Each of a toy car's two chains runs between a pair of equal chain wheels, and this is that wheel: four a car, 400,000 a year.
- Chain: acetal links of 8.25 mm pitch, 28 to a loop. The crossbars that the wheel catches are 2.4 mm round, with 6 mm between the side plates.
- Shafts: 82.5 mm apart, both of 3 mm hexagon steel bar.
- Along the shaft, from the car's middle: the chain's centre is at 35 mm, a fixed flange ends at 26.8 mm and a road wheel's hub begins at 43.1 mm. The part should also keep those two apart.
- Torque: 95 mN m at stall. There is no tensioner, and a loop has about 2 mm of slack.
- A child pushes it on by hand and shouldn't have to think about which way round.

The two straight runs take 165 mm, or 20 links, so eight of the 28 wrap round the wheels: eight teeth, on a pitch radius of 10.78 mm. The chain then pulls with at most 95 / 10.78 = 8.8 N, easy for moulded ABS.

The teeth are 5.6 mm wide, to run between plates 6 mm apart. Their pockets have a 1.35 mm radius for the 1.2 mm radius of the bars, and rounded tips let a slack chain find its place. Inside the teeth the body is recessed to a 1.6 mm web, so that it doesn't sink. The teeth themselves stay solid, about 4 mm thick, and may sink a little on their faces, which only adds to their room between the plates.

A hub 16 mm long, from 27 to 43 mm, does the spacing and saves a separate piece. The hexagonal bore is drafted from both ends, and three crush ribs at its middle grip the bar. The part is the same on both faces, and the mould parts in its middle plane.

CAD program (CadQuery, mm):

```python
"""Sprocket. Z runs along the shaft, and Z = 0 is the chain's centre, 35 mm from the car's middle. A pocket lies on the X axis."""

from math import cos, hypot, radians, sin, tan
import cadquery as cq

DRAFT, BORE_DRAFT = 0.75, 0.5
LEAD_IN = 0.3
PITCH = 8.25
SPROCKET_TEETH = 8
TOOTH_STEP = 360 / SPROCKET_TEETH
PITCH_R = PITCH / 2 / sin(radians(TOOTH_STEP / 2))
SPROCKET_W, SPROCKET_WEB, SPROCKET_RECESS_R, SPROCKET_L = 5.6, 1.6, 8, 16
FLANK_ANGLE, TOOTH_TIP_R, POCKET_R = 33, 2, 1.35
HEX_BORE = 3.08
HUB_D = 6.4
CRUSH_BORE, CRUSH_RIB_D, CRUSH_RIB_L, CRUSH_NOSE = 2.86, 0.5, 1.8, 0.6


def polar(r, angle):
    return r * cos(radians(angle)), r * sin(radians(angle))


def turned(points):
    """The section (r, z) turned about Z."""
    return cq.Workplane("XZ").polyline(points).close().revolve(360, (0, 0, 0), (0, 1, 0))


def rod(d, z0, z1, taper=0):
    """A round from z0 to z1 that narrows by taper on its way."""
    return turned([(0, z0), (d / 2, z0), (d / 2 - abs(z1 - z0) * tan(radians(taper)), z1), (0, z1)])


def lead_in(d, z):
    """The chamfer at the mouth z of a bore that runs down."""
    return rod(d + 2 * LEAD_IN, z, z - 2 * LEAD_IN, taper=45)


def crush_ribs(bore, count, length):
    """Ribs round Z that stand in to the bore from Z = 0 up to length, where a nose leads in."""
    r = CRUSH_RIB_D / 2
    rib = turned([(0, 0), (r, 0), (r, length), (r / 3, length + CRUSH_NOSE), (0, length + CRUSH_NOSE)])
    rib = rib.translate((bore / 2 + r, 0, 0))
    return [rib.rotate((0, 0, 0), (0, 0, 1), 90 + 360 * k / count) for k in range(count)]


def hex_socket(mouth, draft=0, rib_l=CRUSH_RIB_L):
    """Push seat for the hexagon bar, with its lead-in and the crush ribs at its end."""
    mouth_bore = HEX_BORE + 2 * mouth * tan(radians(draft))
    socket = (
        cq.Workplane("XY")
        .polygon(6, HEX_BORE / cos(radians(30)))
        .workplane(offset=mouth)
        .polygon(6, mouth_bore / cos(radians(30)))
        .loft(ruled=True)
    )
    for rib in crush_ribs(CRUSH_BORE, 3, rib_l):
        socket = socket.cut(rib)
    return socket.union(lead_in(HEX_BORE + LEAD_IN, mouth))


flank, half = radians(FLANK_ANGLE), radians(TOOTH_STEP / 2)
reach = PITCH_R * sin(flank + half) - POCKET_R
star = [
    polar(r, (k + f) * TOOTH_STEP)
    for k in range(SPROCKET_TEETH)
    for r, f in ((reach / sin(flank + half), 0), (reach / sin(flank), 0.5))
]

recess = rod(2 * SPROCKET_RECESS_R, SPROCKET_W / 2, SPROCKET_WEB / 2, taper=5)
hub = rod(HUB_D, 0, SPROCKET_L / 2, taper=DRAFT)
socket = hex_socket(SPROCKET_L / 2, BORE_DRAFT, CRUSH_RIB_L / 2)

result = (
    cq.Workplane("XY", origin=(0, 0, -SPROCKET_W / 2))
    .polyline(star)
    .close()
    .extrude(SPROCKET_W)
    .edges("|Z")
    .filter(lambda e: hypot(e.Center().x, e.Center().y) > PITCH_R)
    .fillet(TOOTH_TIP_R)
    .edges("|Z")
    .filter(lambda e: hypot(e.Center().x, e.Center().y) < PITCH_R - POCKET_R)
    .fillet(POCKET_R)
    .cut(recess)
    .cut(recess.mirror("XY"))
    .union(hub)
    .union(hub.mirror("XY"))
    .cut(socket)
    .cut(socket.mirror("XY"))
)
```
